- Job: throw a small trigger lever through 50° when a fuse link melts, and still push at the end. It waits outdoors under load for years.
- Datum: the lever's pivot axis, x along the fuse tube, z toward it, y sideways from mid-width.
- Pivot pin: 4.92 mm, free from the lever's cheek at y 7.2 to the pin's head at y 20.5.
- Lever: when set it leans 14° toward the tube. The cheek is 1.5 mm thick. Its edge facing the tube lies in line with the axis and is free from 20 to 31 mm out. Push this edge away from the tube.
- Reaction: a fixed round hub, 18 mm across, centred at x 17, z -7 and reaching past y 22.
- Limit: the link's tail holds the lever and may carry 44 N. The catch already uses an estimated 20 N, and each 0.1 N m from this part adds about 4 N.
- 2,000 pieces a year.

A torsion spring fits here because the pin can carry its coil and both reaction points lie close by. It is coiled from 1.4 mm stainless spring wire, which needs no plating to last outdoors.

The shape shown is the set position, wound 65° from free. With 6.4 turns of 8 mm mean diameter, and 0.4 turn added for the legs, the torque is 190,000 × 1.4⁴ × 1.13 / (64 × 8 × 6.8) = 240 N mm. That adds about 10 N to the tail, for some 30 N in all. After the 50° throw, 15° of winding is left, so the lever is pushed to its stop.

Stress inside the coil is 1.15 × 32 × 240 / (π × 1.4³) = 1,020 N/mm², which calls for hard spring wire.

The coil tightens under load, yet its bore is still 6.6 mm when set, well clear of the pin. A pitch of 1.6 mm keeps the turns from rubbing. One leg hooks across the lever's edge 21 mm out, and the 13 mm tail just reaches over the hub.

CAD program (CadQuery, mm):

```python
"""Flipper spring, in its set shape.

Its own axes: z is the pivot's axis and points to the brief's -y, with z = 0 at the brief's y 8.6.
In place, x is turned 153 degrees from the brief's x toward the brief's z.
"""

from math import acos, atan2, cos, degrees, hypot, radians, sin
import cadquery as cq

FLIP_AT = (-17, 7)
HUB_D = 18
FLIP_LEAN = 14
WIRE, COIL_R, COILS, COIL_PITCH, SPRING_LEG, SPRING_TAIL, SPRING_HOOK, HOOK_R = 1.4, 4, 6, 1.6, 18, 13, 10, 3
HOOK_ANGLE = degrees(acos(WIRE / 2 / hypot(COIL_R, SPRING_LEG + HOOK_R)) + atan2(SPRING_LEG + HOOK_R, COIL_R))
HUB_ANGLE = FLIP_LEAN + degrees(atan2(-FLIP_AT[1], -FLIP_AT[0]) - acos((COIL_R + (HUB_D + WIRE) / 2) / hypot(*FLIP_AT)))
COIL_TURN = 360 * COILS + (HUB_ANGLE - HOOK_ANGLE) % 360
wire = WIRE
radius = COIL_R
pitch = COIL_PITCH
turn = COIL_TURN
reach = SPRING_LEG + HOOK_R
hook = SPRING_HOOK + HOOK_R
bend = HOOK_R
tail = SPRING_TAIL

leg = (
    cq.Workplane("YZ", origin=(radius, 0, 0))
    .moveTo(-reach, hook)
    .lineTo(-reach, bend)
    .tangentArcPoint((-reach + bend, 0), relative=False)
    .lineTo(0, 0)
    .wire()
    .val()
)
coil = cq.Wire.makeHelix(pitch, pitch * turn / 360, radius, lefthand=True).rotate(
    cq.Vector(0, 0, 0), cq.Vector(1, 0, 0), 180
)
coil_end = cq.Vector(radius * cos(radians(turn)), radius * sin(radians(turn)), -pitch * turn / 360)
tail_dir = cq.Vector(cos(radians(turn + 90)), sin(radians(turn + 90)), 0)
tail_line = cq.Edge.makeLine(coil_end, coil_end + tail_dir * tail)
path = cq.Wire.assembleEdges(leg.Edges() + coil.Edges() + [tail_line])

spring = (
    cq.Workplane("XY", origin=(radius, -reach, hook))
    .circle(wire / 2)
    .sweep(cq.Workplane(obj=path), transition="transformed")
)

result = spring
```
